The diesel in our small tracked mower blows its exhaust straight down, inside a closed engine bay. This part leads the gas out through the rear wall.

Datum is the centre of the outlet's face, which looks down and has a 46 mm bore. A 6 mm flange plate, bored to suit the pipe, bolts against that face. The rear wall's inner face is 265 mm behind the datum, and the wall is 10 mm thick. It has a 90 mm hole, centred 330 mm below the datum and straight behind it.

The engine stands on rubber mounts, so keep at least 15 mm free all round in the hole. Oil hoses run nearby, and a 6 mm layer of exhaust tape will be wound round the pipe inside the bay. Rain and wet grass reach the open end. 20 a year.

The route is one drop and one turn, so a single bent tube does it without a joint in the hot bay. I use 304 stainless, because the pipe is hot inside and wet at its open end.

The tube is 50 x 2 mm. Its 46 mm bore continues the outlet without a step. It starts 1 mm below the outlet's face, inside the flange plate, which leaves room for a weld that doesn't touch the face. It drops to 330 mm, turns through 90 degrees on a 100 mm radius, twice its diameter, and runs to the rear. The straight legs are about 230 and 200 mm long, enough for the bender to grip.

In the 90 mm hole the pipe has 20 mm free all round, so the engine can shake without touching the wall. It ends 25 mm outside the wall, so the gas leaves the bay.

The model, in build123d:

```python
"""Tail pipe."""

from build123d import *

TUB_Y = (336, 1780)
PORTAL_T = 10
EXHAUST = (150, 1515, 730)
EXHAUST_D = 50
TAIL_Z = 400
TAIL_R = 100
CUT = Mode.SUBTRACT


def bent_path(radius, *points):
    with BuildLine() as line:
        FilletPolyline(*points, radius=radius)
    return line.wire()


def tail_points(start=1, beyond=PORTAL_T + 25):
    return [(0, 0, -start), (0, 0, TAIL_Z - EXHAUST[2]), (0, TUB_Y[1] + beyond - EXHAUST[1], TAIL_Z - EXHAUST[2])]


d = EXHAUST_D
radius = TAIL_R
points = tail_points()
wall = 2

path = bent_path(radius, *points)
with BuildPart() as tube:
    with BuildSketch(Plane(path @ 0, z_dir=path % 0)):
        Circle(d / 2)
        Circle(d / 2 - wall, mode=CUT)
    sweep(path=path)

result = tube.part
```
